The fixed half of a robot's gripper, which hands out leaflets and 100 g samples. Two a robot, 60 a year; it shows, and should look like a hand.

Datum: the grip servo's output axis (X); the hand points to -Z, and the palm lies on the +Y side. The servo sits in a metal holder whose outer face is at y = 16.45, with 2.9 mm holes at x = ±6, z = 4 and 28, over M2.5 threads in the servo. The holder's cheeks are 2 thick. The moving finger's cheeks run between 19.2 and 25 to each side of the middle, and its rubber pad closes at y = 0. A matching pad, 44 x 22 x 1.5, goes on the palm. One hand carries a colour sensor on its back, under a cover with 2.2 mm screws at x = ±10.75, z = 16. At stall the finger presses with 38 N, 39 from the axis.

Jaw and back of the hand become one nylon print, dyed black. The jaw is 50 mm wide, ends 50 mm from the axis and tapers toward its tip. Its face lies at y = 1.5, so the pads meet in the middle. It is hollow and open toward the servo, which keeps weight off the end of the arm.

The back is a 5 mm plate on the holder. Counterbores leave 2 mm under the heads of four M2.5 screws, which go on through the holder into the servo, so one set of screws holds both. Toward the wrist the plate narrows to 38 mm.

The plate is thinnest where it meets the jaw, at 2.55 mm. There 38 N x 18 mm = 0.68 N m gives 13 MPa, under a third of the nylon's strength. Both palms get the sensor's pilot holes, so one print serves left and right.

CAD program (CadQuery, mm):

```python
"""Palm. The back of the hand and the fixed jaw; it shares the grip servo's screws with the holder."""

import cadquery as cq

CLEAR = {2: 2.4, 2.5: 2.9, 3: 3.4}  # ISO 273 medium
SMALL_PILOT = 1.7
SHEET = 2
WALL = 2
FIT = 0.2  # at each cheek of a fork or holder, so that the servo slides in; the screws draw the cheeks up
SERVO_W = 28.5
SERVO_SIDE = SERVO_W / 2
HORN_FACE = 19
SIDE_ROWS = (4, 28)
SIDE_PITCH = 12
HOLDER_REACH = 47
JAW_W, JAW_TIP, JAW_ROOT, JAW_T, JAW_BACK, JAW_TIP_T = 50, 50, 21, 5, 19, 14  # JAW_W is the full width and JAW_T the thickness of the back; the rest count from the grip axis
JAW_PAD_T = 1.5
SENSOR_SCREWS = 21.5
SENSOR_Z = 16
SIDE_HOLES = [(row, k * SIDE_PITCH / 2) for row in SIDE_ROWS for k in (-1, 1)]  # toward the tail, and along the output


def jaw_block():
    """The gripping end of a jaw, on the +Y side, about the grip axis (X); the hand points to -Z."""
    jaw = (
        cq.Workplane("YZ")
        .polyline([(JAW_PAD_T, -JAW_TIP), (JAW_TIP_T, -JAW_TIP), (JAW_BACK, -JAW_ROOT), (JAW_PAD_T + 3, -JAW_ROOT), (JAW_PAD_T, -JAW_ROOT - 3)])
        .close()
        .extrude(JAW_W / 2, both=True)
        .faces("<Z")
        .edges("not <Y")
        .chamfer(2)
    )
    hollow = (  # hollow, and open toward the servo
        cq.Workplane("YZ")
        .polyline([(JAW_PAD_T + WALL, WALL - JAW_TIP), (JAW_TIP_T - WALL - 0.5, WALL - JAW_TIP), (JAW_BACK - WALL - 0.5, -JAW_ROOT), (JAW_PAD_T + 4.5, -JAW_ROOT), (JAW_PAD_T + WALL, -JAW_ROOT - 4)])
        .close()
        .extrude(HORN_FACE - 1, both=True)
    )
    return jaw.cut(hollow)


under = SERVO_SIDE + FIT + SHEET
back = (
    cq.Workplane("YZ")
    .polyline([(under, HOLDER_REACH - 4), (under, -JAW_ROOT), (JAW_BACK, -JAW_ROOT), (under + JAW_T, -6), (under + JAW_T, HOLDER_REACH - 6), (under + JAW_T - 2, HOLDER_REACH - 4)])
    .close()
    .extrude(JAW_W / 2, both=True)
)
palm = jaw_block().union(back)

for s in (-1, 1):  # it narrows toward the wrist
    palm = palm.cut(
        cq.Workplane("XZ")
        .polyline([(s * JAW_W / 2, 8), (s * JAW_W / 2, HOLDER_REACH), (s * HORN_FACE, HOLDER_REACH), (s * HORN_FACE, 16)])
        .close()
        .extrude(-JAW_W)
    )

palm = (
    palm.copyWorkplane(cq.Workplane("ZX", origin=(0, under + JAW_T, 0)))
    .pushPoints(SIDE_HOLES)
    .cboreHole(CLEAR[2.5], 2 * 2.6, JAW_T - SHEET, JAW_T)
)
palm = (
    palm.copyWorkplane(cq.Workplane("ZX", origin=(0, under + JAW_T, 0)))
    .pushPoints([(SENSOR_Z, s * SENSOR_SCREWS / 2) for s in (-1, 1)])
    .hole(SMALL_PILOT, JAW_T)
)

result = palm
```
